On top of the robot's forearm an air port feeds the gripper. It needs a small carrier that can be fitted with the port and its inside elbow already attached.

Datum: the port's axis on the forearm's seat, x forward. The seat is a flat pocket from x = -24.5 to 11.5 and y = -15.5 to 15.5, with 5.5 mm corners. In it a window, x = -20 to 7 and y = ±6.5, lets the elbow through. M3 threads in the seat are at (6, -10) and (-19, 10). The port has an M12 x 1 thread 5 mm long and a 14 mm hexagon that bears on the outside.

The load is a 4 mm hose tugged by hand. The part is in plain view and gets touched. 300 a year.

The carrier closes the window and holds a fine thread, so thickness matters more than strength. I use 4.76 mm aluminium plate. It gives the 5 mm port thread nearly five full turns, and the port's end stands only 0.24 mm proud inside.

The outline is 35 x 30 mm with 5 mm corners, which leaves 0.5 mm all round in the pocket. It is laser-cut, then tapped M12 x 1 and countersunk for the two M3 screws. Sunk heads keep the top smooth, and the front one just clears the port's hexagon. The screws sit on opposite sides of the window, so both sides of the plate are held down.

Tumbling breaks the edges for hands. Black anodising follows, with the thread masked.

CAD program (build123d, mm):

```python
"""Port plate. It lies on the seat at z = 0, and the port's axis is at x = -120, y = 0."""

import math
from build123d import *

CUT = Mode.SUBTRACT
WAY = {"x": Vector(1, 0, 0), "y": Vector(0, 1, 0), "z": Vector(0, 0, 1)}
CENTRE = [(0, 0)]
DRAFT = 1.2  # of castings and mouldings, degrees
LEAN = math.tan(math.radians(DRAFT))
CLEAR = {3: 3.4, 4: 4.5, 5: 5.5, 6: 6.6, 8: 9, 10: 11}  # ISO 273, medium


def plane(axis, at):
    return {"x": Plane.YZ.offset(at), "y": Plane.XZ.offset(-at), "z": Plane.XY.offset(at)}[axis]


def spot(axis, at, point=(0, 0)):
    return plane(axis, at).from_local_coords(point)


def both(size):
    return -size, size


def outline(corners):
    """A polygon; a third number at a corner is its radius."""
    with BuildSketch() as shape:
        Polygon(*[c[:2] for c in corners], align=None)
        for u, v, radius in (c for c in corners if len(c) == 3):
            fillet(shape.vertices().sort_by_distance((u, v, 0))[0], radius)
    return shape.sketch


def oblong(u0, u1, v0, v1, radius=0.0):
    with BuildSketch() as shape:
        with Locations(((u0 + u1) / 2, (v0 + v1) / 2)):
            if radius:
                RectangleRounded(abs(u1 - u0), abs(v1 - v0), radius)
            else:
                Rectangle(abs(u1 - u0), abs(v1 - v0))
    return shape.sketch


def slab(sketch, axis, start, end, mode=Mode.ADD):
    return extrude(plane(axis, start) * sketch, abs(end - start), dir=WAY[axis] * (end - start), mode=mode)


def turned(axis, profile, points=CENTRE, mode=Mode.ADD):
    """Revolves a profile of (diameter, place along the axis) about each of the points."""
    section = Plane.XZ * outline([(p[0] / 2, *p[1:]) for p in profile])
    solid = Solid.revolve(section.face(), 360, Axis.Z)
    return add([Location(Plane(spot(axis, 0, p), plane(axis, 0).x_dir, WAY[axis])) * solid for p in points], mode=mode)


def rods(diameter, axis, start, end, points=CENTRE, mode=Mode.ADD, draft=False):
    tip = diameter + 2 * LEAN * abs(end - start) * -draft
    return turned(axis, [(0, start), (diameter, start), (tip, end), (0, end)], points, mode)


def holes(diameter, axis, start, end, points=CENTRE):
    return rods(diameter, axis, start, end, points, CUT)


def countersunk(size, axis, face, end, points):
    """Holes for ISO 10642 screws."""
    step = math.copysign((2.24 * size - CLEAR[size]) / 2, end - face)
    return turned(axis, [(0, face), (2.24 * size, face), (CLEAR[size], face + step), (CLEAR[size], end), (0, end)], points, CUT)


AIR_PORT = (-120, 0)
PORT_PLATE = (-144, -109, 15, 5)
PORT_SHEET = 4.76
PORT_SCREWS = [(-114, -10), (-139, 10)]


def port_outline(grow=0.0):
    back, front, half, radius = PORT_PLATE
    return oblong(back - grow, front + grow, *both(half + grow), radius + grow)


with BuildPart() as plate:
    slab(port_outline(), "z", 0, PORT_SHEET)
    holes(12, "z", 0, PORT_SHEET, [AIR_PORT])
    countersunk(3, "z", PORT_SHEET, 0, PORT_SCREWS)

result = plate.part
```
